Two limit switches sense the height of a furnace's lifting column. They sit one over the other, 42 mm apart. The column carries the lid, and the upper one is a safety switch: its contact, which the rising column forces open, stops heaters and fan. This part joins one switch to an upright post, and lets the fitter set it by 5 mm each way, up and down as well as toward the column.

The datum is the midpoint between the switch's two M4 x 35 screws, which are 20 mm apart, one above the other. The switch is 31 mm high and 30 mm deep. The column's surface is 27 mm to one side. The post's face is 6 mm behind the switch's back, and reaches from 12 mm on the column's side to 48 mm on the other. It has upright slots for two M6 bolts, 4 and 32 mm away from the column's side, 35 mm above the upper switch and likewise 35 mm below the lower one. The slots give the upright travel.

Only the switch's light spring loads it. 60 a year.

The post's slots already give the upright adjustment, so this plate needs level ones. Where the two cross, a bolt can clamp the switch anywhere within 5 mm each way.

But only friction then holds the setting, which is not enough for the upper switch. The column presses its roller in by 4 mm, so if the plate slips 5 mm away, the switch reports a shut lid while the lid is up. So once the switch is set, plate and post are drilled through together, from behind the post, for two 4 mm spring pins. The fitter marks them out from the bolts: 12 mm nearer the switch, and 8 mm in from each bolt toward the other. There they clear the post's slots by 2.7 mm at any setting. One pin wouldn't do: the plate could still turn about it, and 10 degrees would take the roller, 23 mm lower, 4 mm away.

The lower switch is pinned likewise, so the two plates stay alike. The post's designer is asked to note the same two 4 mm holes for each switch, which must not be drilled beforehand.

It is cut from 6 mm S235 plate, 60 x 62 mm. The thickness fills the space between post and switch, and the M4 screws, which stand 5 mm out of the switch, find their thread in the plate itself. No nuts are needed behind it, where the post would be in the way.

The two slots are 6.6 mm wide with 10 mm of travel, and keep 7.7 mm of steel to the nearest edges. Past the switch the plate ends 16 mm from the datum. The two plates then lie 10 mm apart, so each can be moved 5 mm toward the other.

The same plate serves both switches: turned over, it has its bolts above the upper one or below the lower one.

The part in build123d (millimetres):

```python
"""Switch plate, as it stands at the upper switch.

x (the Y in the names) runs level from the column's axis, y points up, and z = 0 is the middle of the thickness.
The midpoint between the two M4 screws lies at x = 72, y = 0.
"""

from build123d import *

COLUMN_D = 90
SWITCH_FREE = 31
SWITCH_PRESSED = 4
SWITCH_HOLES = 20
SWITCH_Y = COLUMN_D / 2 + SWITCH_FREE - SWITCH_PRESSED
SWITCH_PLATE, SWITCH_PLATE_T, SWITCH_BOLT, SWITCH_ADJUST = (-16, 46), 6, 6, 5  # level slots in the plates and upright ones in the post set each switch by 5 each way
POST_W = 60
POST_Y = 60
SWITCH_SLOT = (2 * SWITCH_ADJUST, SWITCH_BOLT + 0.6)
SWITCH_BOLTS = [(POST_Y + POST_W / 2 + side * 14, 35) for side in (-1, 1)]  # x, and how far over or under the switch
SWITCH_PIN, SWITCH_PINS = 4, [(POST_Y + POST_W / 2 + side * 6, 23) for side in (-1, 1)]  # two spring pins hold the setting, as one would let the plate turn
SIDES = (-1, 1)
ON_FLOOR = (Align.CENTER, Align.CENTER, Align.MIN)
CUT = Mode.SUBTRACT
SWITCH_SCREWS = [(SWITCH_Y, side * SWITCH_HOLES / 2) for side in SIDES]


def boss(d, z0, z1, at=((0, 0),), mode=Mode.ADD):
    with Locations(*[(x, y, z0) for x, y in at]):
        Cylinder(d / 2, z1 - z0, align=ON_FLOOR, mode=mode)


def bore(d, z0, z1, at=((0, 0),)):
    boss(d, z0, z1, at, CUT)


low, high = SWITCH_PLATE
with BuildPart() as part:
    with BuildSketch():
        with Locations((POST_Y, low)):
            RectangleRounded(POST_W, high - low, 3, align=Align.MIN)
        with Locations(*SWITCH_BOLTS):
            SlotCenterToCenter(*SWITCH_SLOT, mode=CUT)
    extrude(amount=SWITCH_PLATE_T / 2, both=True)
    bore(4, -SWITCH_PLATE_T, SWITCH_PLATE_T, SWITCH_SCREWS)  # M4
    bore(SWITCH_PIN, -SWITCH_PLATE_T, SWITCH_PLATE_T, SWITCH_PINS)  # drilled together with the post once the switch is set; drawn for the middle setting

result = part.part
```
